Outer face of a robot's cabinet door, 200 a year. x is from the robot's centreline, y is rearward from the drive axle, z above the floor.

- It closes an opening 317 wide, from z 300.5 to 976.5, with corners R38.5 and slightly bowed top and bottom. An even gap is wanted.
- The door turns about a vertical axis at x -180, y -340, by 110 degrees. The opening's edge nearest to it lies at x -158.5, y -361.9, and must never be touched.
- A stiff metal pan behind has flat lips at y -360, out to x ±153.
- Through it show: a light ring 70 across at z 670; a card reader's frame 82 x 54 at x 94, z 920; a lock 19 across at x 142, z 700.
- Wiped daily. No hardened mould.

The pan gives the door most of its stiffness, so the skin mainly needs shape and a face that wipes clean. I form it from 3 mm ABS over a shallow pillow that rises 3 mm toward the middle; a dead flat sheet of this size would show every ripple. The router then cuts the outline and the three openings.

The outline is 312 x 671 mm with R36 corners, which leaves 2.5 mm all round.

The hinge side needs care. The axis lies behind the skin, so the edge swings past the opening on a tight arc. The opening's edge is 30.7 mm from the axis. A square-cut skin has its rear corner at 31.2 mm, only 0.5 clear. I bevel the back of the edge by 2 mm at 45 degrees, which leaves a 1 mm land in front. The nearest point is then at 32.6 mm, and 1.9 mm is free. The pan's lips still bear fully inside the bevel.

The model, in CadQuery:

```python
"""Door skin."""

import math
import cadquery as cq

WALL = 3  # formed ABS
GLUE = 0.1
DOOR_HALF = 156
DOOR_LOW = 303
DOOR_TOP = 974
DOOR_R = 36
DOOR_BOW = 1500
DOOR_FACE = -363
DOOR_BEVEL = 2  # at 45 degrees behind the door's edge, which swings past the surround
DOOR_ROWS = [(358, 226, 233, 1044, 106, 106), (361.8, 180, 279, 998, 60, 60), (-DOOR_FACE, DOOR_HALF, DOOR_LOW, DOOR_TOP, DOOR_R, DOOR_R), (365, 110, 365, 912, 36, 36), (366, 55, 450, 827, 30, 30)]
RING_Z = 670
RING_D = 70
READER_X, READER_Z, READER_W, READER_H, READER_R, BEZEL_T = 94, 920, 78, 50, 6, 2
LOCK_X, LOCK_Z, LOCK_D = 142, 700, 19


def outline(level, half, low, high, low_r, high_r, bow=DOOR_BOW):
    """A rounded oblong at y = -level; each end is bowed to the radius bow."""
    wire = cq.Workplane("XZ", origin=(0, -level, 0))
    for way, end, r in ((-1, low, low_r), (1, high, high_r)):
        lean = math.asin((half - r) / (bow - r))
        centre = end - way * (r + (bow - r) * (1 - math.cos(lean)))
        on = lambda side, a: (side * way * (half - r + r * math.sin(a)), centre + way * r * math.cos(a))
        middle = (lean + math.pi / 2) / 2
        start = on(1, math.pi / 2)
        wire = wire.moveTo(*start) if way < 0 else wire.lineTo(*start)
        wire = (
            wire.threePointArc(on(1, middle), on(1, lean))
            .threePointArc((0, end), on(-1, lean))
            .threePointArc(on(-1, middle), on(-1, math.pi / 2))
        )
    return wire.close()


def between(xs, ys, x):
    k = min(max(sum(v <= x for v in xs) - 1, 0), len(xs) - 2)
    return ys[k] + (ys[k + 1] - ys[k]) * (x - xs[k]) / (xs[k + 1] - xs[k])


def flowing(rows, each=12):
    """Many rows, on curves that pass through the given ones and never overshoot them."""
    steps = [math.hypot(b[0] - a[0], max(abs(v - u) for u, v in zip(a[1:4], b[1:4]))) for a, b in zip(rows, rows[1:])]
    rates = [[(v - u) / h for u, v in zip(a, b)] for a, b, h in zip(rows, rows[1:], steps)]
    blend = lambda p, q, g, h: 3 * (g + h) / ((g + 2 * h) / p + (2 * g + h) / q) if p * q > 0 else 0
    slopes = [rates[0], *([blend(p, q, g, h) for p, q in zip(a, b)] for a, b, g, h in zip(rates, rates[1:], steps, steps[1:])), rates[-1]]
    return [tuple((1 + 2 * t) * (1 - t) ** 2 * a + t * (1 - t) ** 2 * h * p + t * t * (3 - 2 * t) * b + t * t * (t - 1) * h * q for a, b, p, q in zip(rows[k], rows[k + 1], slopes[k], slopes[k + 1]))
            for k, h in enumerate(steps) for t in (i / each for i in range(each))] + [rows[-1]]


def skin(rows, count=24):
    """A smooth solid through the rows."""
    rows = flowing(rows)
    moves = [(b[0] - a[0], max(abs(v - u) for u, v in zip(a[1:4], b[1:4]))) for a, b in zip(rows, rows[1:])]
    leans = [math.atan2(*m) for m in moves]
    run = [0]
    for m, a, b in zip(moves, leans, leans[:1] + leans):
        run.append(run[-1] + math.hypot(*m) + 30 * abs(a - b))
    rim = (0.1, 0.25, 0.5)  # close sections keep the ends true
    picked = [[between(run, column, run[-1] * k / (count - 1)) for column in zip(*rows)] for k in (0, *rim, *range(1, count - 1), *(count - 1 - r for r in rim[:0:-1]), count - 1)]
    return cq.Workplane(obj=cq.Solid.makeLoft([outline(*row).val() for row in picked]))


# The door's pillow, which runs on past its trimmed edge.
door_body = skin(DOOR_ROWS, count=14)

trimmed = (
    outline(-DOOR_FACE - 2 * WALL, DOOR_HALF, DOOR_LOW, DOOR_TOP, DOOR_R, DOOR_R)
    .extrude(4 * WALL)
    .faces(">Y")
    .edges()
    .chamfer(WALL + DOOR_BEVEL)
)

back = cq.Workplane("XZ", origin=(0, DOOR_FACE + 2 * WALL, 0))
ring_opening = back.moveTo(0, RING_Z).circle(RING_D / 2 + GLUE).extrude(4 * WALL)
reader_opening = (
    back.moveTo(READER_X, READER_Z)
    .rect(READER_W + 2 * (BEZEL_T + 0.3), READER_H + 2 * (BEZEL_T + 0.3))
    .extrude(4 * WALL)
    .edges("|Y")
    .fillet(READER_R + BEZEL_T + 0.3)
)
lock_opening = back.moveTo(LOCK_X, LOCK_Z).circle(LOCK_D / 2 + 0.5).extrude(4 * WALL)

door = (
    door_body.cut(door_body.translate((0, WALL, 0)))
    .intersect(trimmed)
    .cut(ring_opening)
    .cut(reader_opening)
    .cut(lock_opening)
)

result = door
```
